The height-adjustable bed of a 20 t press has two parallel beams, one on each side of the uprights, and this part serves as either. It rests on two 22 mm pins that cross beneath it 347.5 mm to each side of its middle. M12 tie bolts with 25 mm spacer tubes join it to its twin, 305 mm from the middle and 60 mm above the pins' tops; the spacers also keep the bed between the uprights, whose edges begin at 320 mm. Two loose plates, each 90 mm wide, bring 98 kN down on this beam, at worst pushed together in the middle. It should carry 1.5 times that without yielding. People lift it to change levels. Make 6,000 a year for oily workshops.

With the plates together, the load acts 45 mm to each side of the middle, so the bending moment is 49 kN x 302.5 mm = 14.8 kN·m. An S355 channel of 120 x 55 mm with 10 mm walls has a section modulus of 69,500 mm³. That gives 213 MPa, or 320 at 1.5 times, against a yield of 355. Walls of 8 mm would reach 380.

Alone, the channel has two limits. A point load at mid-span gives 368 MPa at 1.5 times. The open section also twists, and I estimate 330 to 360 MPa at the web's corners at the rating itself. At 1.5 times that is 495 to 540 MPa, so the channel alone yields and misses the brief by 40 to 50%.

So a 6 mm S355 plate, 110 mm high and 560 mm long, is welded across the flange tips, centred on the beam. The box so formed all but stops the twist, and its section modulus is 80,600 mm³. At 1.5 times, the 14.8 kN·m gives 276 MPa, and the point load's 17.0 kN·m gives 317. Both are under the yield of 355, so the beam meets the brief. With 8 mm walls the box would still reach 367 under the point load.

Beyond the plate the section is open, but there the moment is at most 49 kN x 67.5 mm = 3.3 kN·m. That is 71 MPa at 1.5 times, and I estimate 80 more from twist. The plate ends 25 mm short of the tie bolts' centres, so they stay within reach, and it adds 2.9 kg to each beam.

The tie holes, 13.5 mm wide, lie at mid-height, where bending stress is nil. The 770 mm length carries the beam 37.5 mm past each pin's centre, so the bed's small end play cannot bring it off.

UPN 120, the stock channel of this size, has thinner walls, so this section must be made to order; it is sawn to length and drilled. The plate leaves 5 mm of each flange tip bare, for a continuous 4 mm MIG fillet along each long edge. Each beam weighs 15.6 kg with its plate.

CAD program (FreeCAD, mm):

```python
"""Bed channel with its closing plate, drawn on end: z runs along the beam from one end, and x is its height, with 0 at mid-height."""

import FreeCAD as App
import Part
from FreeCAD import Vector

BEAM_H, BEAM_W = 120, 55  # web and flange
BED_T = 10
CLEAR = {6: 6.6, 8: 9, 10: 11, 12: 13.5, 16: 17}  # clearance holes by thread
BED_L = 770
TIE_X = 305
CLOSING_L, CLOSING_H, CLOSING_T = 560, 110, 6  # plate across the flange tips; it ends short of the tie bolts


def channel(web, flange, wall, length):
    """Along z from 0; the back lies on y = 0 and the flanges point to +y."""
    inside = Part.makeBox(web - 2 * wall, flange, length, Vector(-web / 2 + wall, wall, 0))
    return Part.makeBox(web, flange, length, Vector(-web / 2, 0, 0)).cut(inside)


BED_HOLES = [(0, BED_L / 2 + x) for x in (-TIE_X, TIE_X)]
length = BED_L
wall = BED_T
holes = BED_HOLES
d = CLEAR[12]

# Welded on, it makes a box of the channel, which would twist and yield if left open
closing_plate = Part.makeBox(
    CLOSING_H,
    CLOSING_T,
    CLOSING_L,
    Vector(-CLOSING_H / 2, BEAM_W, (BED_L - CLOSING_L) / 2),
)

result = channel(BEAM_H, BEAM_W, wall, length)
for x, z in holes:
    result = result.cut(Part.makeCylinder(d / 2, wall, Vector(x, 0, z), Vector(0, 1, 0)))
result = result.fuse(closing_plate).removeSplitter()

Part.show(result)
```
